- One of four rods that pull two end caps onto the barrel of an air cylinder.
- Datum: the barrel's front end face. The barrel is 88 mm long and 40 mm across, and the rods stand round it on a 33 mm square.
- At each end the rod passes a 6.2 mm hole in the cap and enters an M6 nut, which seats 5.5 mm beyond the barrel's end.
- The rod may fill only the first 7 mm of each nut; a mounting screw uses the rest.
- Load: 5 kN of preload. A mounting screw forced far too tight can raise it to 8.3 kN.
- Indoor air, -5 to 70 °C.
- 20,000 a year.

The nuts fix the length: 88 + 2 × (5.5 + 7) = 113 mm. The rod is hard-drawn C45 wire, straightened, cut and zinc plated.

Its threads are rolled, which raises M6 from 5.3 mm wire without cutting chips. The thin shank also helps beside the barrel. It leaves 0.7 mm of clearance, where a 6 mm shank would leave 0.3 mm.

Preload puts 5,000/22.1 = 226 MPa in the shank. The forced screw puts 8,300/20.1 = 413 MPa in the thread, still under the wire's yield of 565 MPa. Each thread is 8 mm long, so it starts 1 mm before the nut's seat and the nut can't run onto plain wire. Chamfers of 0.5 mm start the nuts.

CAD program (build123d, mm):

```python
"""Tie rod. Hard-drawn wire with an M6 thread rolled up at each end.

z = 0 is the rod's front end and z runs to the rear; the barrel's front end face is at z = 12.5.
"""

from build123d import *

STROKE = 50
CHAMFER = 0.5
BARREL_L = 38 + STROKE
TIE_D = 5.3
TIE_THREAD_D = 6
TIE_THREAD_L = 8
TIE_ENGAGED = 7
NUT_SEAT_Z = 5.5
TIE_L = BARREL_L + 2 * (NUT_SEAT_Z + TIE_ENGAGED)


def section(points, rounds=()):
    """Half section through (radius, z) points, to revolve about z; rounds: (index of a point, fillet radius)."""
    with BuildSketch(Plane.XZ) as half:
        with BuildLine():
            Polyline(*points, close=True)
        make_face()
        for index, radius in rounds:
            fillet(half.vertices().sort_by_distance((*points[index], 0))[0], radius)
    return half.sketch


def band(bore, d, z, width):
    """Half section of a plain ring or a groove that starts at z."""
    return section([(bore / 2, z), (d / 2, z), (d / 2, z + width), (bore / 2, z + width)])


with BuildPart() as rod:
    revolve(band(0, TIE_D, 0, TIE_L), Axis.Z)
    for z in (0, TIE_L - TIE_THREAD_L):
        revolve(band(0, TIE_THREAD_D, z, TIE_THREAD_L), Axis.Z)
    ends = rod.edges().group_by(Axis.Z)
    chamfer(ends[0] + ends[-1], CHAMFER)

result = rod.part
```
